- Makes both eyes of a toy robot glow blue from a single lamp inside its head.
- Datum: midway between two 2 mm pegs in the head's front, 5.6 mm to each side. The pegs stand 2.2 mm back from their seats.
- Eye windows: five-sided, from 5.3 to 10.9 mm either side of the middle, and 2.9 to 6.7 mm below the datum.
- The outer skin lies about 5.8 mm ahead of the seats at the eyes' inner corners, and about 3 mm at the outer ones.
- Lamp: a 3 mm blue LED on the centreline, 3.2 mm below the datum, pointing forward. It needs a holder.
- Inside the head there is about 11 mm to each side, and 4 mm above the datum to a screw boss.
- Children poke the eyes; nothing may come loose.
- 60,000 robots a year, one in each.

One lamp and two eyes call for one clear piece, so light can spread from the middle to both lenses. Polycarbonate is clear and takes pokes without cracking; it is tinted blue.

The base is a plate 1.4 mm thick and 21.2 mm wide, which stays behind the head's skin. A lens therefore can't be pulled out through its window. The two lenses rise from the plate and fill the windows. Their faces slope back toward the temples as the skin does, and end up to 1 mm below it, so fingers meet the head first. The lower outer corners set this depth: the skin there lies 2.8 mm ahead of the seats and the lens 2.6 mm. Flat faces 0.4 mm further forward would reach 3.0 mm there, and stand 0.2 mm proud.

Two 2.1 mm holes go over the pegs, where glue holds the piece. A 3.1 mm hole in the middle takes the lamp.

In the mould the lenses lie in the polished half, with 1° of draft. The gate is on the plate's top edge, out of sight.

The model, in build123d:

```python
"""Eye insert, in the whole robot's coordinates: z is up and the front is -y. The brief's datum is at (0, -11.4, 146.6), level with the pegs' seats."""

from math import dist, radians, tan
from build123d import *

Y = (0, 1, 0)
Z = (0, 0, 1)
CUT = Mode.SUBTRACT
LEFT, RIGHT = SIDES = (1, -1)
DRAFT = 1.0  # on the plate and the lenses
RIB_DRAFT = 0.6  # what prism and peg take unless told; every call here gives its own
EYE = [(5.5, 143.7), (10.9, 143.5), (10.9, 140.8), (9.3, 139.9), (5.3, 141.7)]  # x, z
EYE_FACE = [(4, -17.2), (12, -13.4), (12, -10), (4, -10)]  # x, y; below the skin even at the eye's lower outer corner
INSERT_Y, INSERT_T, INSERT_PEG, EYE_LAMP_Z = -11.4, 1.4, (5.6, 146.6), 143.4


def scaled(way, k):
    return tuple(k * v for v in way)


def dot(a, b):
    return sum(u * v for u, v in zip(a, b))


def step(a, way, k=1.0):
    return tuple(u + k * v for u, v in zip(a, way))


def flip(corners, axis=0, sign=-1):
    return [tuple(sign * v if i == axis else v for i, v in enumerate(p)) for p in corners]


def grown(outline, by):
    """A polygon with each side moved outward."""
    turn = 1 if sum(a[0] * b[1] - a[1] * b[0] for a, b in zip(outline, [*outline[1:], outline[0]])) > 0 else -1
    normals = [(turn * (b[1] - a[1]) / dist(a, b), turn * (a[0] - b[0]) / dist(a, b)) for a, b in zip(outline, [*outline[1:], outline[0]])]
    return [step(p, step(m, n), by / (1 + dot(m, n))) for p, m, n in zip(outline, [normals[-1], *normals], normals)]


def prism(axis, outline, start, end, draft=RIB_DRAFT):
    """An outline at start, drawn along the axis to end; it widens on the way by the draft. The outline lies in the other two axes, in the order x, y, z."""
    k = axis.index(1)
    ends = ((outline, start), (grown(outline, abs(end - start) * tan(radians(draft))), end))
    wires = [Wire.make_polygon([(*p[:k], at, *p[k:]) for p in points]) for points, at in ends]
    return Solid.make_loft(wires, ruled=True) if draft else Solid.extrude(Face(wires[0]), scaled(axis, end - start))


def peg(axis, centre, d, start, end, draft=RIB_DRAFT):
    """A round boss, pin or bore that is d across at start and widens toward end by the draft."""
    k, length = axis.index(1), abs(end - start)
    base = Plane((*centre[:k], start, *centre[k:]), z_dir=scaled(axis, end - start))
    return Solid.make_cone(d / 2, d / 2 + length * tan(radians(draft)), length, base) if draft else Solid.make_cylinder(d / 2, length, base)


outline = [(7, 140.6), (10.6, 141), (10.6, 143.6), (7.4, 148.6)]
with BuildPart() as eyes:
    add(prism(Y, outline + flip(outline)[::-1], INSERT_Y + INSERT_T, INSERT_Y, -DRAFT))
    for s in SIDES:
        add(prism(Y, flip(grown(EYE, -0.02), 0, s), INSERT_Y + INSERT_T, -20, -DRAFT) & prism(Z, flip(EYE_FACE, 0, s), 135, 150, 0))
        add(peg(Y, (s * INSERT_PEG[0], INSERT_PEG[1]), 2.1, INSERT_Y - 1, INSERT_Y + 3, 0), mode=CUT)
    add(peg(Y, (0, EYE_LAMP_Z), 3.1, INSERT_Y - 1, INSERT_Y + 3, 0), mode=CUT)

result = eyes.part
```
